The floor of a two-drawer bench's case ties its uprights to the base; from the middle of its plan, x along the bench and y rearward, it carries 15 mm sides with inner faces at x = ±642.5 and 10 mm pegs pointing down at x = ±647.5, y = −153.5 and 166.5, and an 18 mm divider at x = 0 taking 5 × 40 mm screws at y = ±120. Below are rails along y = ±186, M6 tab bolts with 9 mm sleeve nuts at (±621, ±112), and a foot with a 64 mm square plate centred at (0, −66), whose four 4.2 mm screws reach 10 mm in, 22 mm either way from its centre, while a 3 mm back lies against y = 197.5 with 2 mm nails at x = ±84, ±252, ±420 and ±588. The divider brings down 1,500 N, the drawers hang from the uprights, the room is dry, and 10,000 are needed a year.

Nothing stands on this board between its supports, so it needs little bending stiffness. If the whole 1,500 N passed through the 18 × 64 mm patch between divider and foot plate, the pressure would be 1.3 MPa, which MDF bears. I use 15 mm MDF, sawn to 1,320 × 395 mm, bored and painted. It stands 2.5 mm proud of the sides.

Pegs and sleeve nuts share one 10 mm drill, right through. The divider's screws get 5.5 mm holes, countersunk to 10.5 mm underneath so that their heads sink in. The foot's pilots are 3 mm wide and 11 mm deep, which leaves 4 mm of board above them. All of these can be bored from the underside.

The rear edge has eight 1.6 mm pilots, 12.5 mm deep at mid-thickness, so that the nails do not split it.

The part in FreeCAD (millimetres):

```python
"""Bottom, drawn upside down for boring: its underside faces up at z = 0, and its rear edge is toward +y."""

import FreeCAD as App
import Part
from FreeCAD import Vector

ENDS = (-1, 1)
CORNERS = [(i, j) for i in ENDS for j in ENDS]
LENGTH = 1320
DEPTH = 395
PANEL = 15
OVERHANG = 2.5  # of top and bottom, at the ends and the front
REAR_Y = DEPTH / 2
SIDE_X = LENGTH / 2 - OVERHANG - PANEL  # inner face of a side
PEG_YS = (-153.5, 166.5)
PEG_D = 10
DIVIDER_YS = (-120, 120)  # screws up into the divider
SCREW_HOLE_D = 5.5
COUNTERSINK_D = 10.5
NAIL_PILOT_D = 1.6
NAIL_PILOT_L = 12.5
NAIL_PITCH_X = 168
PEG_X = SIDE_X + PEG_D / 2
PEGS = [(i * PEG_X, y) for i in ENDS for y in PEG_YS]
NAIL_XS = [(n - 3.5) * NAIL_PITCH_X for n in range(8)]
TUBE = 20
FRAME_IN_X = 5
FOOT_Y = -66
TAB_HOLE_IN = 14
TAB_Y = 112
FOOT_PITCH = 44
FOOT_PILOT_D, FOOT_PILOT_L = 3, 11
LEG_X = LENGTH / 2 - FRAME_IN_X - TUBE / 2
RAIL_L = 2 * LEG_X - TUBE
SLEEVES = [(i * (RAIL_L / 2 - TAB_HOLE_IN), j * TAB_Y) for i, j in CORNERS]
FOOT_HOLES = [(i * FOOT_PITCH / 2, j * FOOT_PITCH / 2) for i, j in CORNERS]
FOOT_SCREWS = [(x, FOOT_Y + y) for x, y in FOOT_HOLES]

DOWN = Vector(0, 0, -1)


def bore(x, y, diameter, depth=PANEL):
    return Part.makeCylinder(diameter / 2, depth, Vector(x, y, 0), DOWN)


nail_pilots = [
    Part.makeCylinder(NAIL_PILOT_D / 2, NAIL_PILOT_L, Vector(x, REAR_Y, -PANEL / 2), Vector(0, -1, 0))
    for x in NAIL_XS
]

holes = [bore(x, y, PEG_D) for x, y in PEGS + SLEEVES]  # the M6 sleeve nuts take the same drill
for y in DIVIDER_YS:
    countersink = Part.makeCone(COUNTERSINK_D / 2, 0, COUNTERSINK_D / 2, Vector(0, y, 0), DOWN)  # 90 degrees
    holes.append(bore(0, y, SCREW_HOLE_D).fuse(countersink))
holes += [bore(x, y, FOOT_PILOT_D, FOOT_PILOT_L) for x, y in FOOT_SCREWS]

bottom = Part.makeBox(LENGTH, DEPTH, PANEL, Vector(-LENGTH / 2, -DEPTH / 2, -PANEL))
bottom = bottom.cut(holes + nail_pilots).removeSplitter()

result = bottom
Part.show(result)
```
